Fitters take the top cover off a valve actuator to set its switches, and this part must make the joint tight again afterwards, to IP67, under hosing and flooding at -20 to 50 °C and with grease inside. Cover and housing are both 107 × 116 mm outside with 6 mm corners, and from the middle of that outline the M5 screws stand at (±47.5, ±52) mm, in 5.5 mm holes in the cover. The cover's rim is 3.5 mm wide, the housing's is 5 mm at the sides, 4 mm at the back and 6 mm at the front, its screw bosses are 4.9 mm in radius at the joint, and the tightened cover stands 1.2 mm above the housing; yearly volume is 3,000, one per actuator.

The joint is opened in service, so a sealant that must be scraped off and renewed won't do. A loose rubber frame can be lifted out and put back.

It is nitrile, for the grease, and 1.5 mm thick. The 1.2 mm gap squeezes it by 20%.

The frame is 4 mm wide. That covers the cover's 3.5 mm rim with 0.5 mm to spare, and ends flush with the housing's rim at the back, where it is narrowest.

At the corners it widens to a radius of 6 mm about each screw. With 5.3 mm holes this leaves 3.35 mm of rubber between hole and inside. The housing's bosses are smaller and the cover's holes larger, so only 2.15 mm of it is clamped against water that runs down the screw. The holes are only 0.3 mm larger than the screws, which therefore hold the frame in line.

All webs are over 3 mm, so a steel-rule die can cut it. It fits either way up and either way round.

The model, in FreeCAD:

```python
"""Top gasket."""

import math

import FreeCAD as App
import Part
from FreeCAD import Vector


def corners(w, h, x=0, y=0):
    return [(x + i * w / 2, y + j * h / 2) for i, j in ((-1, -1), (1, -1), (1, 1), (-1, 1))]


LUG_R = 6
GASKET_T = 1.5
GASKET_W = 4
GASKET_HOLE = 5.3
TOP_W = 107
TOP_L = 116
TOP_SCREWS = corners(TOP_W - 2 * LUG_R, TOP_L - 2 * LUG_R)


def block(w, h):
    return Part.makeBox(w, h, GASKET_T, Vector(-w / 2, -h / 2, 0))


def lug(x, y):
    """A round lug, its seam turned outwards, clear of the opening."""
    cylinder = Part.makeCylinder(LUG_R, GASKET_T)
    cylinder.rotate(Vector(0, 0, 0), Vector(0, 0, 1), math.degrees(math.atan2(y, x)))
    cylinder.translate(Vector(x, y, 0))
    return cylinder


outside = block(TOP_W, TOP_L)
upright = [e for e in outside.Edges if e.BoundBox.ZLength > GASKET_T / 2]
outside = outside.makeFillet(LUG_R, upright)

# The lugs cover the corners of the opening
inside = block(TOP_W - 2 * GASKET_W, TOP_L - 2 * GASKET_W)
opening = inside.cut([lug(x, y) for x, y in TOP_SCREWS])

holes = [Part.makeCylinder(GASKET_HOLE / 2, GASKET_T, Vector(x, y, 0)) for x, y in TOP_SCREWS]
sheet = outside.cut(opening).cut(holes)

result = sheet
Part.show(result)
```
